A robot's turret must turn a full ±180° and then meet a hard stop. The stop rocks on a pivot in the base, so that a lug on the turret can push it over from either side.

Heights are measured from the pivot's axis:
- Pivot: a 20 mm dowel across a pocket 28 mm wide, which also takes shims.
- Pocket flanks: planes leaning 15° outward, 35 mm from the pivot's axis. They support the stop up to 133 mm along its length.
- Lug: upright faces from 215 to 235 mm up. Its leading face must halt 30 to 40 mm past the pivot, either way.
- Turret ribs pass 238 mm up.
- Drive load: 30 kN at the lug, without yielding.
- Crash: absorb 4.8 kJ, and give way well before the lug does at 210 kN. It may then be replaced.
- Dust and spray; 400 a year.

The stop has to be strong against the drive and soft in a crash, so I cut it from 25 mm S355 plate by plasma and leave it unhardened. Only the pivot hole is reamed, to 20.1 mm. Against spray the stop is painted, except in the hole, which is greased.

The body is 70 mm wide, so at 15° it lies flat on a flank. At 30 kN the lever beyond the flank is 96 mm: 2.9 kNm on 25 × 70² / 6 = 20.4 cm³ gives 140 MPa. At this thickness S355 yields at 345 MPa or more, so the section turns fully plastic at 10.6 kNm, or about 110 kN, at the least. Plate may be stronger, and hardens as it bends: at 630 MPa, the most that S355 may have in tension, the section would bear 19.3 kNm, or 200 kN, hardly under the lug's 210. So the plate's certificate must show a tensile strength of 550 MPa at most, which keeps the stop to 175 kN. The crash then bends it by at most 4.8 / 10.6 = 0.45 rad, about 26°.

The top narrows to 41 mm and widens again to a 50 mm head. Leaning over, the head touches the lug 226 mm up, on its face and not its lower edge, and halts it 35 mm past the pivot. The head's corners swing at 236 mm, under the ribs.

The part in build123d (millimetres):

```python
"""Stop pin. The pivot's axis is z, and x points up from it when the stop stands upright; the plate lies between z = 0 and its thickness."""

import math
from functools import cache
from typing import NamedTuple
from build123d import *

X, Y, Z, ORIGIN = Vector(1, 0, 0), Vector(0, 1, 0), Vector(0, 0, 1), Vector(0, 0, 0)


class Holes(NamedTuple):
    """Like holes whose mouths open toward up. depth is the full diameter's, tap the thread's length, sink a counterbore (d, depth), fine a fine pitch."""
    name: str
    at: list
    up: Vector
    d: float
    depth: float
    tap: float = 0
    sink: tuple = None
    ream: bool = False
    fine: float = 0

    @property
    def pitch(self):
        return self.fine or PITCH[self.d]


def on(at, up, turn=0):
    """The plane at a point, facing up, turned about up."""
    across = Y if abs(up.X) > 0.99 else (X - up * up.X).normalized()
    return Plane(Vector(at), across.rotate(Axis(ORIGIN, up), turn), up)


def steps(start, *lengths):
    """The (d, z) corners of a stepped diameter, from its start and each (d, end)."""
    starts = [start, *(end for _, end in lengths)]
    return [corner for (d, end), z in zip(lengths, starts) for corner in ((d, z), (d, end))]


def reamed(name, at, up, d, depth):
    return Holes(name, [Vector(p) for p in at], up, d, depth, ream=True)


def mirrored(half):
    """A whole outline from its half on one side of the first axis."""
    return [*half, *((p[0], -p[1], *p[2:]) for p in reversed(half))]


PITCH = {3: 0.5, 4: 0.7, 5: 0.8, 6: 1, 8: 1.25, 10: 1.5, 12: 1.75, 16: 2, 20: 2.5, 24: 2}
DRILL_POINT = 118
STOCK = 3
STOP_DOWEL = (20, 60)
STOP_T = 25
STOP_WIDTH = 70
STOP_OUTLINE = mirrored([(235, 25, 2), (227, 25, 8), (214, 18, 20), (180, STOP_WIDTH / 2, 40), (-30, STOP_WIDTH / 2, 25)])
STOP_HOLE = reamed("pivot", [Z * STOP_T], Z, STOP_DOWEL[0] + 0.1, STOP_T + 1)


def outline(plane, corners):
    """A polygon whose corners are (u, v) or (u, v, radius)."""
    turning = sum(a[0] * b[1] - a[1] * b[0] for a, b in zip(corners, [*corners[1:], corners[0]]))
    with BuildSketch(plane) as sketch:
        Polygon(*[c[:2] for c in corners][::1 if turning > 0 else -1], align=None)
        for u, v, radius in (c for c in corners if len(c) == 3):
            fillet(sketch.vertices().sort_by_distance((u, v, 0))[0], radius)
    return sketch.sketch


def spun(corners, plane=Plane.XY, mode=Mode.ADD):
    """Revolves a closed section of (d, z) or (d, z, fillet) corners about the plane's normal."""
    section = Plane(plane.origin, plane.x_dir, -plane.y_dir)
    revolve(outline(section, [(c[0] / 2, *c[1:]) for c in corners]), Axis(plane.origin, plane.z_dir), mode=mode)


def drill_size(holes):
    return round((holes.d - holes.pitch) * 10 + 0.01) / 10 if holes.tap else round(2 * holes.d) / 2 - 0.25 if holes.ream else holes.d


def drill_depth(holes):
    return holes.depth + 0.5 * holes.ream


@cache
def hole_shape(holes):
    """One hole, with its mouth at the origin, down to the drill's point."""
    drill, depth = drill_size(holes), drill_depth(holes)
    widths = [holes.sink] if holes.sink else []
    widths += [(holes.d, holes.tap or holes.depth)] if drill != holes.d else []
    with BuildPart() as hole:
        spun([(0, STOCK), *steps(STOCK, *((d, -z) for d, z in widths), (drill, -depth)), (0, -depth - drill / 2 / math.tan(math.radians(DRILL_POINT / 2)))])
    return hole.part


def drilled(*groups):
    add([on(at, holes.up).location * hole_shape(holes._replace(name="", at=None, up=None)) for holes in groups for at in holes.at], mode=Mode.SUBTRACT)


with BuildPart() as pin:
    extrude(outline(Plane.XY, STOP_OUTLINE), STOP_T)
    drilled(STOP_HOLE)

result = pin.part
```
